Fitters inspect a gearbox's cam through an 86 x 112 mm opening in the end wall; this part closes it. It sits in a recess 117 x 145 with 12 mm corners, whose ledge lies 6.2 mm below the wall's face, and nothing may stand out beyond that face. Inside the ledge, in a pocket 111 x 139 and 0.8 mm deep, a rubber gasket, 110 x 138 outside and 1 mm thick, must be pressed to 0.8 mm. From the opening's centre, M5 threads are ready at (±50, 0), (0, ±64) and (±50, ±64). Oil splashes the inner side and stands against its lower part, with no pressure beyond its own depth, and the shop air is dusty and damp. Yearly need: 600.

With hardly any pressure behind it, the cover only has to press the gasket evenly and stay flat. A 6 mm plate of S235 does that and lies 0.2 mm below the wall's face.

It measures 116 x 144 with 12 mm corners, 0.5 mm smaller all round than its recess. Its rim overlaps the gasket's pocket by about 2.5 mm a side and rests on the ledge, so the ledge and not the fitter's arm decides the squeeze.

A cap screw's head would stand 5 mm out, so the eight holes are countersunk to 11.2 mm for flat heads. The countersink takes about 2.9 mm of the thickness and leaves 3.1 mm of straight hole at 5.5 mm. Hole centres lie 8 mm from the edges. Outside the countersinks that leaves 2.4 mm of metal at mid-side, but only 0.7 mm at the rounded corners.

The plate is laser cut, countersunk and painted against damp.

The model, in OpenSCAD:

```openscad
// Access cover.

$fn = 96;

LID = [116, 144];
LID_R = 12;
LID_T = 6;
LID_PITCH = [50, 64];
SCREW_HOLE = 5.5;
SCREW_CSINK = 11.2;
LID_SCREWS = [for (i = [-1:1], j = [-1:1]) if (i != 0 || j != 0) [i * LID_PITCH[0], j * LID_PITCH[1]]];

eps = 0.01;

module rounded_rectangle(size, r) {
    offset(r = r)
        square([size[0] - 2 * r, size[1] - 2 * r], center = true);
}

// Through hole with a 90 degree countersink at the top of the lid
module countersunk_hole() {
    r = SCREW_HOLE / 2;
    sink_r = SCREW_CSINK / 2;
    rotate_extrude()
        polygon([
            [0, -eps],
            [r, -eps],
            [r, LID_T - (sink_r - r)],
            [sink_r + eps, LID_T + eps],
            [0, LID_T + eps]
        ]);
}

module cover() {
    difference() {
        linear_extrude(height = LID_T)
            rounded_rectangle(LID, LID_R);
        for (p = LID_SCREWS)
            translate(p)
                countersunk_hole();
    }
}

cover();
```
